A drone's folding arm is held up by a vertical pin through a tongue on its root. Please design what carries that pin. The datum is the flat wall that the tongue rests against, at the tongue's mid-height.

The tongue is 19 mm wide and 6 mm thick, with the top of its nose bevelled from 2.6 mm down at the wall to nothing 7 mm out. It leaves by swinging down about a level pivot, 15 mm out from the wall and 31 mm below the datum. The pin is 7.9 mm in diameter, stands 8 mm from the wall and turns 90° by hand. It has flutes for an M4 ball plunger, 6.4 mm below the datum, reached from the side along the wall. Tapped M3 holes wait in the wall, 13 mm either side at datum height.

Somebody leaning on the motor pulls the tongue outward with 680 N. Keep within 7 mm above the datum and 19 mm from the wall. Assemblers won't line anything up by hand. Yearly need: 24,000.

The pin should be held above and below the tongue, or the 680 N would bend it as a cantilever. So the seat is a closed frame round the tongue, 16 × 32 × 16 mm, sawn from a hollow 6061-T6 extrusion. Its window is 20 × 7.7 mm: 0.5 mm to spare on each side of the tongue, and most of the height clearance above, where the nose swings through.

Both journals are reamed to 8 mm in one pass, in a jig that locates on the wall face. Nothing is left to align at assembly. The lower lug is 6 mm thick and takes the M4 plunger from the side. The upper one is 2.3 mm and carries about 370 N, which is 23 MPa on the 2 mm that its countersink leaves.

Two M3 screws pass through the side pillars at the tongue's mid-height, in line with the pull, so they see tension and hardly any prying. A countersink leads the pin in.

CAD program (FreeCAD, mm):

```python
"""Lock seat. The origin is on the pin's axis at the seat's underside, with x away from the wall and z up; the brief's datum is at x = -8, z = 9.4."""

import math
import FreeCAD as App
import Part
from FreeCAD import Vector

M3_CLEAR = 3.4
PIVOT_Z = 7
TONGUE_Z = 28
TONGUE_T = 6
LOCK_D = 8
LOCK_SEAT, LOCK_SEAT_Z, LOCK_LUG, LOCK_WINDOW, LOCK_SEAT_SCREW_Y = (16, 32, 16), 28.6, 6, (20, 7.7), 13
LOCK_SEAT_SCREW_Z = PIVOT_Z + TONGUE_Z + TONGUE_T / 2  # in line with the tongue's pull
PLUNGER_D = 4
WEST = Vector(-1, 0, 0)
SOUTH = Vector(0, -1, 0)
SIDES = (1, -1)


def oblong(width, height, radius, z):
    """A block as long as the seat in x, with rounded corners, centred at height z."""
    arcs = []
    for i, (sy, sz) in enumerate([(1, 1), (-1, 1), (-1, -1), (1, -1)]):
        centre = Vector(-LOCK_SEAT[0] / 2, sy * (width / 2 - radius), z + sz * (height / 2 - radius))
        angles = [math.radians(90 * i + a) for a in (0, 45, 90)]
        arcs.append(Part.Arc(*[centre + Vector(0, radius * math.cos(a), radius * math.sin(a)) for a in angles]))
    edges = []
    for i, arc in enumerate(arcs):
        edges.append(Part.LineSegment(arcs[i - 1].EndPoint, arc.StartPoint).toShape())
        edges.append(arc.toShape())
    return Part.Face(Part.Wire(edges)).extrude(Vector(LOCK_SEAT[0], 0, 0))


def lock_bore():
    """The pin's reamed bore, with a countersink at the top."""
    r, mouth, top = LOCK_D / 2, (LOCK_D + 0.6) / 2, LOCK_SEAT[2]
    points = [(0, top), (mouth, top), (r, top - (mouth - r)), (r, -2), (0, -2), (0, top)]
    side = Part.Face(Part.makePolygon([Vector(x, 0, z) for x, z in points]))
    return side.revolve(Vector(0, 0, 0), Vector(0, 0, 1), 360)


seat = oblong(*LOCK_SEAT[1:], 1, LOCK_SEAT[2] / 2)
seat = seat.cut(oblong(*LOCK_WINDOW, 0.5, LOCK_LUG + LOCK_WINDOW[1] / 2))
seat = seat.cut(lock_bore())

# the plunger's thread stands at its major diameter and runs into the bore
seat = seat.cut(Part.makeCylinder(PLUNGER_D / 2, (LOCK_SEAT[1] - LOCK_D) / 2 + 1.5,
                                  Vector(0, LOCK_SEAT[1] / 2, LOCK_LUG / 2), SOUTH))

for s in SIDES:
    at = Vector(LOCK_SEAT[0] / 2, s * LOCK_SEAT_SCREW_Y, LOCK_SEAT_SCREW_Z - LOCK_SEAT_Z)
    seat = seat.cut(Part.makeCylinder(M3_CLEAR / 2, LOCK_SEAT[0] + 1, at, WEST))

result = seat
Part.show(result)
```
